At the end of each arm of a spraying drone, this part must hold a motor upright on a carbon tube, under 330 N of lift and 16 N·m of torque, in spray and downwash. From the rotor's axis at the height of the tube's middle, x outward, the 50 mm tube ends at x = −152 with a 4 mm notch in its top and 4.1 mm rivet holes in its +y side at x = −278 and −168; the motor's 60 mm foot stands at z = 31 on four M5 threads on a 50 mm circle, with a nozzle holder's flange, 50 mm across its flats, 5 mm thick and 62 mm long, clamped below by the same screws; a 60 mm wide speed controller lies at z = 31 from x = −286 to −143 on M3 screws at x = −281 and −148, y = ±22, and its 28 mm wide terminal block hangs down between x = −136 and −116. A lead cover also screws on top, with M3 at x = −135 and −78, y = ±24, and a pod half on each side, with M4 at x = −115, z = 9 and M3 at x = −3, z = 1. On two of the drone's four arms a whip antenna hangs below the clamp, its 5 mm long M4 stud screwed in at x = −223, y = −6, z = −35; 800 mounts, all alike, are needed a year.

Tube clamp, deck and side skirts all run along the arm, so one extruded profile in 6063-T6 gives them together: a ring of 50 mm bore with a 3 mm wall under a 60 mm wide, 5 mm deck. At 800 a year the die pays, and little milling remains.

The piece is 326 mm long. Over 138 mm the ring grips the tube; a 2 mm slit below and two M6 screws close it. A 4 mm pin through the deck enters the tube's notch, which stops the mount and sets the motor upright. Two rivets back up the clamp.

Towards the motor the ring is milled away, leaving a 51 mm channel for the nozzle holder. The weakest section is at the 36 mm wide window for the controller's terminals: 330 × 0.14 = 46 N·m gives about 19 MPa. The skirts are 4.5 mm thick where the pods' screws are tapped.

The part in build123d (millimetres):

```python
"""Motor mount."""

from collections import namedtuple
from functools import cache
from itertools import product as pairs
from math import cos, radians, sin, tan
from build123d import *

RIVET_D = 4.1
RIVET_HEAD = 6.5
MOUNT_RIVETS = (-278, -168)
TUBE_D = 50
MOUNT_FROM, MOUNT_TO, MOUNT_W, MOUNT_TOP, MOUNT_DECK, MOUNT_WALL, SKIRT_BOTTOM = -290, 36, 60, 31, 5, 2.5, -6
SKIRT_WALL, SKIRT_STEP = 4.5, 13.5  # the skirts are thicker where the pods are screwed on
CLAMP_END, CLAMP_WALL, SLIT, LUG_W, LUG_BOTTOM, LUG_WAIST = -152, 3, 2, 22, -44, -35
LUGS_AT, LUG_L, LUG_SCREW_Z = (-266, -176), 24, -36
WINDOWS_AT, WINDOW_L, WINDOW_H, WINDOW_Z = (-248, -198), 28, 16, -3
STOP_PIN_AT = -156
STOP_PIN_D = 4
WHIP_AT = (-223, -6)
WHIP_STUD = 5
ESC_NOSE = (-136, -116)
ESC_NOSE_W = 28
ESC_SCREWS = list(pairs((-281, -148), (-22, 22)))
LID_SCREWS = list(pairs((-135, -78), (-24, 24)))
POD_SCREWS = [(-115, 9, 4), (-3, 1, 3)]  # along, high, thread
MOTOR_PCD = 50
PITCHES = {3: 0.5, 4: 0.7, 5: 0.8, 6: 1, 8: 1.25, 10: 1.5}
UP, DOWN = (0, 0, 1), (0, 0, -1)
SUB = Mode.SUBTRACT


def polar(r, angle):
    return r * cos(radians(angle)), r * sin(radians(angle))


def outline(corners, plane=Plane.XY):
    """A closed wire through corners (x, y) or (x, y, radius)."""
    points, ends, edges = [Vector(*c[:2]) for c in corners], [], []
    for k, corner in enumerate(corners):
        p, r = points[k], corner[2] if len(corner) > 2 else 0
        back, on = (points[k - 1] - p).normalized(), (points[(k + 1) % len(points)] - p).normalized()
        half = radians(back.get_angle(on)) / 2
        ends.append((p + back * (r / tan(half)), p + (back + on).normalized() * (r / sin(half) - r), p + on * (r / tan(half))) if r else (p,))
    for k, end in enumerate(ends):
        if len(end) == 3:
            edges.append(Edge.make_three_point_arc(*end))
        if (ends[(k + 1) % len(ends)][0] - end[-1]).length > 1e-6:
            edges.append(Edge.make_line(end[-1], ends[(k + 1) % len(ends)][0]))
    return plane.from_local_coords(Wire(edges))


def shape(corners, plane=Plane.XY):
    return Face(outline(corners, plane))


def section(profile):
    """Half the section of a round piece, from (radius, height)."""
    return shape(profile, Plane.XZ)


def both_sides(half):
    """An outline from its corners on the +y side."""
    return [*half, *((x, -y, *r) for x, y, *r in reversed(half) if y)]


def slab(x, y, z):
    """A block between two values on each axis."""
    (x0, x1), (y0, y1), (z0, z1) = sorted(x), sorted(y), sorted(z)
    return Solid.make_box(x1 - x0, y1 - y0, z1 - z0, Plane((x0, y0, z0)))


def prism(corners, plane, length):
    return Solid.extrude(shape(corners, plane), plane.z_dir * length)


def level(z):
    return Plane.XY.offset(z)


Drilling = namedtuple("Drilling", "at along d depth tap tap_depth pitch flat sink", defaults=(0, 0, 0, False, 0))


def tapped(at, along, d, depth, pitch=0):
    """A thread of that depth, over three more pitches of drilled hole."""
    step = pitch or PITCHES[d]
    return Drilling(at, along, round(d - step, 1), round(depth + 3 * step, 1), d, depth, step)


def through(at, along, d, thick, thread=False, pitch=0):
    """A plain or tapped hole through a wall."""
    step = pitch or PITCHES.get(d, 0)
    return Drilling(at, along, round(d - step, 1), thick + 3.5 * step, d, thick + 2 * step, step) if thread else Drilling(at, along, d, thick + 0.3)


def drilled(holes):
    """What those holes take away."""
    out = []
    for h in holes:
        r = h.d / 2
        mouth = [(h.tap / 2, 0), (h.tap / 2, h.tap_depth), (r, h.tap_depth)] if h.tap else [(h.sink / 2, 0), (r, h.sink / 2 - r)] if h.sink else [(r, 0)]
        profile = [(0, 0), *mouth, (r, h.depth), (0, h.depth + (0 if h.flat else r * tan(radians(31))))]
        out.append(Plane(h.at, z_dir=h.along).location * Solid.revolve(section(profile), 360, Axis.Z))
    return out


def rivet_hole(at, along, thick, sunk=0):
    return through(at, along, RIVET_D, thick)._replace(sink=RIVET_HEAD + 2 * sunk)


DECK_UNDER, CHANNEL_W = MOUNT_TOP - MOUNT_DECK, MOUNT_W - 2 * SKIRT_WALL
MOTOR_SCREWS = [polar(MOTOR_PCD / 2, 45 + 90 * k) for k in range(4)]
MOUNT_DECK_HOLES = [*(through((x, y, DECK_UNDER), UP, 5.5, MOUNT_DECK) for x, y in MOTOR_SCREWS), through((0, 0, DECK_UNDER), UP, 16, MOUNT_DECK)]
MOUNT_JIG_HOLES = [*(through((x, y, MOUNT_TOP), DOWN, 3, MOUNT_DECK, thread=True) for x, y in ESC_SCREWS + LID_SCREWS),
                   *(through((x, side * MOUNT_W / 2, z), (0, -side, 0), d, SKIRT_WALL, thread=True) for (x, z, d), side in pairs(POD_SCREWS, (-1, 1))),
                   *(Drilling((x, -LUG_W / 2, LUG_SCREW_Z), (0, 1, 0), 5, LUG_W / 2 + 3, 6, LUG_W / 2 + 1, 1) for x in LUGS_AT),
                   *(through((x, LUG_W / 2, LUG_SCREW_Z), (0, -1, 0), 6.6, (LUG_W - SLIT) / 2) for x in LUGS_AT),
                   tapped((*WHIP_AT, LUG_WAIST), UP, 4, WHIP_STUD + 1.1),
                   *(rivet_hole((x, MOUNT_W / 2, 0), (0, -1, 0), (MOUNT_W - TUBE_D) / 2 + 1) for x in MOUNT_RIVETS)]
STOP_PIN_HOLE = through((STOP_PIN_AT, 0, MOUNT_TOP), DOWN, STOP_PIN_D, MOUNT_DECK + 4)
ESC_WINDOW = [(x, y, 8.5) for x, y in both_sides([(ESC_NOSE[0] - 4, ESC_NOSE_W / 2 + 4), (ESC_NOSE[1] + 4, ESC_NOSE_W / 2 + 4)])]
CHANNEL = both_sides([(CLAMP_END, CHANNEL_W / 2, 8.5), (MOUNT_TO + 30, CHANNEL_W / 2)])
LUG_GAPS = [(MOUNT_FROM - 10, LUGS_AT[0] - LUG_L / 2), (LUGS_AT[0] + LUG_L / 2, LUGS_AT[1] - LUG_L / 2), (LUGS_AT[1] + LUG_L / 2, CLAMP_END + 10)]


def mount_profile():
    """The extruded section: a deck with two skirts over a ring."""
    ring = TUBE_D / 2 + CLAMP_WALL
    with BuildSketch() as corners:
        with Locations((0, (DECK_UNDER + SKIRT_STEP) / 2)):
            Rectangle(MOUNT_W - 2 * MOUNT_WALL, DECK_UNDER - SKIRT_STEP)
        Rectangle(30, 100, mode=SUB)
        Circle(ring, mode=SUB)
        fillet(corners.vertices(), 0.6)
    with BuildSketch() as profile:
        Circle(ring)
        with Locations((0, (MOUNT_TOP + SKIRT_BOTTOM) / 2)):
            Rectangle(MOUNT_W, MOUNT_TOP - SKIRT_BOTTOM)
        with Locations((0, LUG_BOTTOM / 2)):
            Rectangle(LUG_W, -LUG_BOTTOM)
        Circle(TUBE_D / 2, mode=SUB)
        add(corners.sketch, mode=SUB)
    return profile.sketch


@cache
def make_motor_mount():
    with BuildPart() as part:
        extrude(Plane.YZ.offset(MOUNT_FROM) * mount_profile(), MOUNT_TO - MOUNT_FROM, dir=(1, 0, 0))
        add(slab((CLAMP_END, MOUNT_TO), (-40, 40), (-50, SKIRT_BOTTOM)), mode=SUB)
        add(slab((MOUNT_FROM, CLAMP_END), (-SLIT / 2, SLIT / 2), (LUG_BOTTOM, 0)), mode=SUB)
        add(prism(CHANNEL, level(-50), 50 + DECK_UNDER), mode=SUB)
        add(prism(ESC_WINDOW, level(20), 20), mode=SUB)
        add([slab(gap, (-20, 20), (-50, LUG_WAIST)) for gap in LUG_GAPS], mode=SUB)
        with BuildSketch(Plane.XZ):
            with Locations([(x, WINDOW_Z) for x in WINDOWS_AT]):
                SlotOverall(WINDOW_L, WINDOW_H)
        extrude(amount=MOUNT_W, both=True, mode=SUB)
        add(drilled([*MOUNT_DECK_HOLES, *MOUNT_JIG_HOLES, STOP_PIN_HOLE]), mode=SUB)
    return part.part


result = make_motor_mount()
```
